This part joins a load switch's moving blades to the top of an 11 kV fuse. It sits on the end face of an insulating post, 50 mm across, with an M10 thread. That thread is the datum.

- Switch axis: 280 mm above, 40 in front of the face. Closed, two blades 40 mm wide hang down to 160 mm from the axis and grip 6 mm of metal, 32 mm to the left of the datum, seen from the front. Between them a carrier swings at 101 mm.
- Fuse clip: one M8 screw, 55 mm below, on the front.
- Arcing contact: M6 screws on the blades' centreline, 243 and 261 mm below the axis.
- Arc chute: M6 screws 35 mm forward of that line, 178 and 198 mm below the axis.
- The upper part enters from below through a window that ends 70 mm forward of the axis.

52.5 A steady, 16 kA for 1 s. Make 450 a year.

Blades, fuse, chute and arcing contact all meet here, and one bent piece of 6 mm ETP copper can hold them without a joint in the current's path. It is laser-cut, bent once with a 9 mm inside radius, and tapped.

The foot lies flat on the post. The tongue turns forward from it and rises to 155 mm, 40 mm wide like the blades. They overlap it by 35 mm, and its tip stays 24 mm clear of the carrier.

An ear for the chute reaches 46 mm forward of the axis and so passes the window with 24 mm left. The arcing contact's M6 and the clip's M8 threads are cut straight into the copper, so no nuts are needed.

The narrowest part of the path is the 30 mm tab down to the clip: 180 mm², or 0.3 A/mm² in service. If 16 kA lasted the full second, 89 A/mm² would warm it by about 40 K.

The model, in CadQuery:

```python
"""Fuse contact."""

import cadquery as cq

CLEAR = {3: 3.4, 4: 4.5, 5: 5.5, 6: 6.6, 8: 9, 10: 11, 12: 13.5, 16: 17.5}
CONTACT_Z = 280
CONTACT_Y = 40
CONTACT_T = 6
CONTACT_R = 9
TONGUE_X = -32
BLADE_R = 160
BLADE_W = 40
ARC_LEAF_SCREWS = (243, 261)
CLIP_Z = 55
CHUTE_EAR, CHUTE_SCREWS = (46, (168, 208)), [(35, 178), (35, 198)]


def make_fuse_contact():
    """Angle on a post insulator; its tongue points up to the rotor."""
    m, w, tip = CONTACT_T / 2, BLADE_W / 2, CONTACT_Z - BLADE_R + 35
    tongue, end = (TONGUE_X - m, TONGUE_X + m), -CONTACT_Y - w
    outer = CONTACT_R + CONTACT_T
    ear, (near, far) = CHUTE_EAR
    foot_plane = cq.Workplane("XZ")
    tongue_plane = cq.Workplane("YZ", origin=(tongue[0], 0, 0))

    # bent angle
    part = (
        cq.Workplane("XY")
        .moveTo(w, 0)
        .lineTo(tongue[0] + outer, 0)
        .tangentArcPoint((-outer, -outer))
        .lineTo(tongue[0], end)
        .lineTo(tongue[1], end)
        .lineTo(tongue[1], -outer)
        .tangentArcPoint((CONTACT_R, CONTACT_R))
        .lineTo(w, -CONTACT_T)
        .close()
        .extrude(25, both=True)
    )

    # tongue with the ear for the arc chute
    part = part.union(
        tongue_plane.moveTo(-CONTACT_Y, tip / 2).rect(BLADE_W, tip).extrude(CONTACT_T)
    ).union(
        tongue_plane.moveTo(-CONTACT_Y - ear / 2, CONTACT_Z - (near + far) / 2)
        .rect(ear, far - near)
        .extrude(CONTACT_T)
    )
    part = (
        part.copyWorkplane(tongue_plane)
        .pushPoints([(-CONTACT_Y - y, CONTACT_Z - r) for y, r in CHUTE_SCREWS])
        .circle(CLEAR[6] / 2)
        .cutBlind(CONTACT_T)
        .copyWorkplane(tongue_plane)
        .pushPoints([(-CONTACT_Y, CONTACT_Z - r) for r in ARC_LEAF_SCREWS])
        .circle(6 / 2)
        .cutBlind(CONTACT_T)
    )

    # tab for the fuse clip
    drop = CLIP_Z + 15
    part = part.union(
        foot_plane.moveTo(0, -drop / 2).rect(BLADE_W - 10, drop).extrude(CONTACT_T)
    )
    return (
        part.copyWorkplane(foot_plane)
        .pushPoints([(0, -CLIP_Z)])
        .circle(8 / 2)
        .cutBlind(CONTACT_T)
        .copyWorkplane(foot_plane)
        .circle(CLEAR[10] / 2)
        .cutBlind(CONTACT_T)
    )


result = make_fuse_contact()
```
